A gear motor is held on its machine's shaft by one M16 x 45 screw, and this part passes the screw's pull to the hollow output shaft. It sits inside the 50 mm bore against a circlip 2 mm thick; the end of the machine's shaft rests on the circlip's other side and has 36 mm of usable thread. The joint draws the shaft in at fitting and then holds the unit, up to 100 kg, in a hall that is washed down. Output is 3,000 a year.

Thickness comes from the screw. Of its 45 mm, 2 mm lie in the circlip, and no more than 36 mm may enter the shaft, so the washer must be at least 7 mm thick. I make it 8 mm: the screw then goes in 35 mm and pulls tight before it reaches the end of the thread.

The outside is 49.5 mm, so it slides into the bore with 0.25 mm all round and covers as much of the circlip as it can. The hole of 17.5 mm clears the M16 screw, and its mouths are chamfered by 0.5 mm. Medium-carbon steel C45 resists bending between the screw head and the circlip only if the screw is tightened gently, so the fitting instructions set 40 N m for the screw and no more. It then pulls with about 12.5 kN, which at a lever of up to 14 mm bends the ring's section (32 x 8 mm, 341 mm³) with 12,500 x 14 / π / 341 = 163 MPa; C45 bar yields at about 305 MPa. The usual full torque of an M16 screw of class 8.8, about 210 N m, would pull five times as hard and dish the washer. A plain ring like this is drilled, turned and parted off from bar, then faced to length. Left bare, it would rust in the washed-down hall and could seize in the bore, so it is zinc-plated, 8 µm thick, before it is fitted, and the 0.25 mm gap has room for that.

The part in CadQuery (millimetres):

```python
"""End washer."""

import cadquery as cq

# Steel C45, zinc-plated 0.008 mm thick after turning; its M16 screw is tightened to 40 N m, no more
END_WASHER = (17.5, 49.5, 8)


def ring(bore, outside, width, edge=0.5):
    """A ring with a chamfer at each mouth of the bore."""
    return (
        cq.Workplane("XY")
        .circle(outside / 2)
        .circle(bore / 2)
        .extrude(width)
        .edges(cq.selectors.RadiusNthSelector(0))
        .chamfer(edge)
    )


result = ring(*END_WASHER)
```
